This plate closes the front of a spindle's tool-release cylinder and parts it from the sensor room. Behind the sensor housing's rear face (datum, 96 mm bore), the cylinder starts at 18 mm with a 42 mm bore, and its piston, on a 19.96 mm rod, must stop at 24 mm with up to 5.1 kN; a return spring, 32 mm across and 28 mm long at that point, adds 0.43 kN, return air at 6 bar comes from the cylinder at 348.75°, and the drawbar nut turns up to 15.5 mm in front. Eight services and four M6 tie screws cross on a 106 mm circle, three 7.6 mm motor leads at 31 mm radius, and signal cables at 41 mm radius (52 and 137°) in 12 mm sealing grommets; the outside must pass a 120 mm bore, and one goes into each of 300 spindles a year.

The piston's stop and the spring fix the depth. The stop is a rim 24 mm behind the datum, and the 28 mm spring needs its floor 4 mm in front of it. The 33 mm spring pocket runs between the two. A 40 mm boss reaches on to 10 mm in front, with a 20 mm bore that guides the rod and an O-ring that keeps return air out of the sensor room.

The rim enters the cylinder as a 41.98 mm spigot with its own O-ring. Under that groove 2.9 mm of wall remains, about 327 mm², so the stop force gives 5,100 / 327 = 16 MPa.

Return air crosses to the pocket by one radial hole, plugged outside. Each pressure passage that runs right through has O-ring pockets in both faces. The cables run in 10 mm holes, and at the signal cables these open to 12 mm from the rear, so that the grommets are pushed in against a step.

The plate is turned from 42CrMo4, drilled, ground on its fits and nickel-plated, 119.6 mm outside.

CAD program (CadQuery, mm):

```python
"""Cylinder plate."""

from math import cos, radians, sin, tan
import cadquery as cq

EDGE = 0.4  # chamfer on turned edges
FIT = 0.02


def evenly(count, first=0):
    return [first + 360 * k / count for k in range(count)]


def ring(radius, *angles):
    return [(radius * cos(radians(a)), radius * sin(radians(a))) for a in angles]


BODY_D = 120
REAR_D = BODY_D - 0.4  # the rear sections pass through the head's bore first
BORE = 96
PLATE_L = 18
SPIGOT, SPIGOT_L = BORE - FIT, 6
WALL_R, PASSAGE_D = 53, 5.2
SEAL_AIR, WATER_IN, RETURN_AIR = 11.25, 78.75, -11.25
EXHAUST, COOLANT, WATER_OUT, REAR_OIL, FRONT_OIL = 180, 232.5, WATER_IN + 180, 281.25, 315
PROBE = 145  # the lead of the bearing probe, which ends in the hole of the signal socket
TO_REAR_SEAT = [SEAL_AIR, EXHAUST, COOLANT, FRONT_OIL, PROBE, WATER_IN, WATER_OUT, REAR_OIL]
TO_PLATE = [a for a in TO_REAR_SEAT if a != PROBE] + [RETURN_AIR]
POCKET_D = 8
POCKET_DEEP = 0.75
SEAL_W, SEAL_DEEP = 2.65, 1.6  # groove for a cord of 2
PLUG, PLUG_DRILL, PLUG_L, PLUG_RUN_OUT = 5, 4.2, 4, 3.2  # M5 set screws, set in sealant, close the cross drillings
POWER, SIGNAL = [206, 270, 333], [52, 137]  # angles of the glands and sockets
CABLE_R = 41
SIGNAL_WAYS = ring(CABLE_R, *SIGNAL)
TIE_SCREWS = ring(WALL_R, *evenly(4, 25))  # M6, through all rear sections

ROD_D = 20
CYLINDER_D = 42
PLATE_SEAL = -7
RETURN_D = 32
RETURN_FLOOR = -4
GLAND_R = 31
GROMMET_D = 12
GROMMET_SEAT = 16
PLATE_WAY = 10
MOUTH = 1.4  # added to the diameter of a cable way by its chamfer

# Turned half section, (radius, z): up the outside, then down the bore
front, rear = PLATE_SEAL - 3, PLATE_L + SPIGOT_L
boss_r, spigot_r, rear_r = (RETURN_D + 8) / 2, SPIGOT / 2, REAR_D / 2
cylinder_r, rod_r, return_r = (CYLINDER_D - FIT) / 2, ROD_D / 2, (RETURN_D + 1) / 2
shaft_seal = PLATE_L + SPIGOT_L / 2

outside = [
    (boss_r - EDGE, front),
    (boss_r, front + EDGE),
    (boss_r, -SPIGOT_L),
    (spigot_r - EDGE, -SPIGOT_L),
    (spigot_r, -SPIGOT_L + EDGE),
    (spigot_r, 0),
    (rear_r - EDGE, 0),
    (rear_r, EDGE),
    (rear_r, PLATE_L - EDGE),
    (rear_r - EDGE, PLATE_L),
    (cylinder_r, PLATE_L),
    (cylinder_r, shaft_seal - SEAL_W / 2),
    (cylinder_r - SEAL_DEEP, shaft_seal - SEAL_W / 2),
    (cylinder_r - SEAL_DEEP, shaft_seal + SEAL_W / 2),
    (cylinder_r, shaft_seal + SEAL_W / 2),
    (cylinder_r, rear - EDGE),
    (cylinder_r - EDGE, rear),
]
inside = [
    (return_r + EDGE, rear),
    (return_r, rear - EDGE),
    (return_r, RETURN_FLOOR),
    (rod_r + EDGE, RETURN_FLOOR),
    (rod_r, RETURN_FLOOR - EDGE),
    (rod_r, PLATE_SEAL + SEAL_W / 2),
    (rod_r + SEAL_DEEP, PLATE_SEAL + SEAL_W / 2),
    (rod_r + SEAL_DEEP, PLATE_SEAL - SEAL_W / 2),
    (rod_r, PLATE_SEAL - SEAL_W / 2),
    (rod_r, front + EDGE),
    (rod_r + EDGE, front),
]
piece = cq.Workplane("XZ").polyline(outside + inside).close().revolve(360, (0, 0, 0), (0, 1, 0))

# O-ring pockets in the front face
piece = (
    piece.copyWorkplane(cq.Workplane("XY"))
    .pushPoints(ring(WALL_R, *TO_REAR_SEAT))
    .circle(POCKET_D / 2)
    .cutBlind(POCKET_DEEP)
)

# Passages, pockets, tie screw holes, cable ways and seats of the grommets, from the rear face
piece = (
    piece.copyWorkplane(cq.Workplane("XY", origin=(0, 0, PLATE_L)))
    .pushPoints(ring(WALL_R, *TO_REAR_SEAT))
    .hole(PASSAGE_D)
    .pushPoints(ring(WALL_R, *TO_PLATE))
    .circle(POCKET_D / 2)
    .cutBlind(-POCKET_DEEP)
    .pushPoints(TIE_SCREWS)
    .hole(6.6)
    .pushPoints(ring(GLAND_R, *POWER))
    .cskHole(PLATE_WAY, PLATE_WAY + MOUTH, 90)
    .pushPoints(SIGNAL_WAYS)
    .hole(PLATE_WAY)
    .pushPoints(SIGNAL_WAYS)
    .cskHole(GROMMET_D, GROMMET_D + MOUTH, 90, GROMMET_SEAT)
)

# Front mouths of the cable ways
piece = (
    piece.edges("%CIRCLE")
    .filter(lambda e: abs(e.Center().z + SPIGOT_L) < 0.01 and abs(e.radius() - PLATE_WAY / 2) < 0.01)
    .chamfer(MOUTH / 2)
)

# Return air: a blind passage with a drill point, met by a plugged cross drilling
passage_end = PLATE_L - 12
passage = (
    cq.Workplane("XZ")
    .moveTo(0, passage_end - PASSAGE_D / 2 / tan(radians(70)))
    .lineTo(PASSAGE_D / 2, passage_end)
    .lineTo(PASSAGE_D / 2, PLATE_L)
    .lineTo(0, PLATE_L)
    .close()
    .revolve(360, (0, 0, 0), (0, 1, 0))
    .translate((WALL_R, 0, 0))
)
inner = RETURN_D / 2 - 1
thread_depth = 0.3 + PLUG_L + PLUG_RUN_OUT
drilling = cq.Workplane("YZ", origin=(inner, 0, PLATE_L / 2)).circle(PLUG_DRILL / 2).extrude(rear_r - inner)
thread = cq.Workplane("YZ", origin=(rear_r - thread_depth, 0, PLATE_L / 2)).circle(PLUG / 2).extrude(thread_depth)
for tool in (passage, drilling, thread):
    piece = piece.cut(tool.rotate((0, 0, 0), (0, 0, 1), RETURN_AIR))

result = piece
```
